A nozzle rod folds under each arm of a spraying drone. Its pivot sits between two of these parts, one on each side of the motor mount's lugs.

- Datum: the pivot. The mount's two M4 bolts lie 38 mm above it, 27 mm to each side, and the lugs are 13 mm wide.
- The pivot is an M5 bolt. A disc spring squeezes the joint with 750 N over nylon washers 20 mm across.
- The rod's head has a barrel 34 mm across that begins 14 mm below the pivot. It swings inward by 90 degrees and must pass freely.
- A hose valve is fixed to one cheek by an M3 screw, 27 mm inboard of the pivot and 24 mm above it.
- Load: 8 N sideways on the nozzle, 407 mm below the pivot.
- Spray and washing water. 1,600 a year.

Two flat plates on the mount's own clamp bolts make the fork, so no separate bracket is needed. I cut them by laser from 2 mm 6061 and anodise them. Both sides use the same plate; the valve's hole is simply idle in one.

The sideways 8 N gives 3.3 N m at the pivot. The pair takes it as push and pull, 15 mm apart: 220 N each. Beside the 5.2 mm pivot hole about 21 mm of width remain, so the stress is about 5 MPa.

The outline follows the fold. Below, the plate ends 10.5 mm under the pivot, enough to back the washer and 3.5 mm short of the barrel. Inboard it is cut back to 17 mm above the pivot. The folded barrel, being round, passes there with a little over 1 mm to spare. Above that cut a foot reaches out to carry the valve.

The part in CadQuery (millimetres):

```python
"""Rod cheek. The origin is on the arm tube's axis, 66 mm above the pivot; y points up and x outboard."""

import cadquery as cq

CLEAR_M3 = 3.4
CLEAR_M4 = 4.5
MOUNT_BOLT = (27, -28)
KNUCKLE_Z = -66
CHEEK_T = 2
VALVE_AT = (-27, -42)


def rounded(points, thickness):
    """A plate with a closed outline through (x, y, corner radius)."""
    plate = cq.Workplane("XY").polyline([p[:2] for p in points]).close().extrude(thickness)
    for x, y, radius in points:
        corner = cq.selectors.NearestToPointSelector((x, y, thickness / 2))
        plate = plate.edges("|Z").edges(corner).fillet(radius)
    return plate


x, z = MOUNT_BOLT
result = (
    rounded([(x + 7, z + 5.5, 4), (x + 7, z - 5, 6), (9, KNUCKLE_Z - 10.5, 12), (-10.5, KNUCKLE_Z - 10.5, 10), (-12, -49, 3), (-x - 12, -49, 5), (-x - 12, z + 5.5, 4)], CHEEK_T)
    .faces(">Z")
    .workplane(origin=(0, 0, 0))
    .tag("front")
    .pushPoints([VALVE_AT])
    .hole(CLEAR_M3)
    .workplaneFromTagged("front")
    .pushPoints([(x, z), (-x, z)])
    .hole(CLEAR_M4)
    .workplaneFromTagged("front")
    .pushPoints([(0, KNUCKLE_Z)])
    .hole(2 * 2.6)
)
```
